A drone's pusher motor stands off a nylon wall on four posts, and this is the post. The wall has bosses 17 mm thick with 6.7 mm bores, on a 30 mm circle. From a boss's rear face, the front of a shaft encoder must lie 31 mm back. The encoder is 6 mm thick, its lugs are 8 mm wide, and the motor's base follows directly.

One M4 screw runs from the front of the wall through post and encoder into the motor. It must stay tight although nylon creeps under pressure and the motor gets warm. The motor's peak torque is 2.8 N m, so each post takes 47 N sideways, 37 mm from the boss. The posts are bonded in place. At four to an aircraft we need 160 a year.

The screw must not squeeze the nylon, so the post goes right through the wall. Its spigot is 17.3 mm long and stands 0.3 mm proud of the 17 mm boss. The washer then rests on metal, and creep cannot slacken the screw.

Behind the wall the post is 8 mm across, as wide as the encoder's lug, and 31 mm long. The spigot is 6.4 mm, which leaves 0.15 mm all round for glue. A 4.3 mm bore clears the screw.

The weakest section is the spigot at the shoulder. Taken as a plain cantilever, 47 N x 37 mm is 1.74 N m on 20.5 mm³, or 85 MPa. The screw's clamp presses on the same section, which has 17.6 mm². Tightened to 1.5 N m, an M4 pulls about 1,875 N (torque over 0.2 x 4 mm), which adds 106 MPa and makes 191 MPa. Aluminium 6061-T6 yields at about 275 MPa. The 3 N m usual for a class 8.8 screw would bring the sum to about 297 MPa, so the screws must be tightened to 1.5 N m and no more. The post is round all over, so it is turned from bar. A 0.2 mm chamfer leads it into the boss.

The part in build123d (millimetres):

```python
"""Motor spacer."""

from functools import cache
from build123d import *

FIREWALL = 3
SPACER = (8, 31)
SPACER_BORE = 4.3
MOUNT_RIB, MOUNT_BOSS = (3, 10), (12, 4)  # ribs before the firewall, bosses behind it
SPACER_SPIGOT = (6.4, MOUNT_RIB[1] + FIREWALL + MOUNT_BOSS[1] + 0.3, 0.2)  # across, long and its lead-in; it is bonded through its boss and stands just proud, so that the screw clamps only metal


@cache
def make_motor_spacer():  # z = 0 is the shoulder on the firewall's boss
    with BuildPart() as spacer:
        with BuildSketch(Plane.XZ):
            r, bore, spigot, (_, long, lead_in) = SPACER[0] / 2, SPACER_BORE / 2, SPACER_SPIGOT[0] / 2, SPACER_SPIGOT
            Polygon((bore, -long), (spigot - lead_in, -long), (spigot, lead_in - long), (spigot, 0), (r, 0), (r, SPACER[1]), (bore, SPACER[1]), align=None)
        revolve(axis=Axis.Z)
    return spacer.part


result = make_motor_spacer()
```
